An inspection robot has a guard rail low along each flank, and this piece is the rail's front end, which turns inward so that posts and pipes slide past instead of catching. It continues a horizontal rail 30 mm square and meets it at a 45° bend. Measured from the point where the two centre lines meet, a 30 mm square upright post stands on top of it at 47 mm. The guard must take 1,000 N downward or sideways anywhere, including at the bend. It works outdoors in rain and plant dirt. We need 120 a year.

The neighbours are 30 mm square, so the same section gives flush weld seams all round. I saw it from 30 × 30 × 2 mm S355 tube; a bent rail would need a bending die for square tube, while this takes two saw cuts.

One end is mitred at 22.5°, half the bend, so both tubes show the same cut face. The other end is square, 62 mm along the centre line. That is 47 mm to the post plus half the post's width, so the post ends flush with the tube.

With 1,000 N at the bend and no help from the rail, the moment at the post is 47 N m. The section modulus is about 1,820 mm³, which gives some 26 MPa. Strength would allow a thinner wall, but 2 mm is easier to weld and resists dents.

The model, in CadQuery:

```python
"""Guard wing."""

import cadquery as cq

GUARD = 30
GUARD_WALL = 2
GUARD_WING = 62
MITRE = 22.5
length = GUARD_WING
mitre = MITRE

bore = (
    cq.Workplane("YZ")
    .workplane(offset=-GUARD)
    .rect(GUARD - 2 * GUARD_WALL, GUARD - 2 * GUARD_WALL)
    .extrude(length + GUARD)
    .edges("|X")
    .fillet(GUARD_WALL)
)

waste = (
    cq.Workplane("YZ")
    .rect(2 * GUARD, 2 * GUARD)
    .extrude(-2 * GUARD)
    .rotate((0, 0, 0), (0, 0, 1), mitre)
)

tube = (
    cq.Workplane("YZ")
    .workplane(offset=-GUARD)
    .rect(GUARD, GUARD)
    .extrude(length + GUARD)
    .edges("|X")
    .fillet(2 * GUARD_WALL)
    .cut(bore)
    .cut(waste)
)

result = tube
```
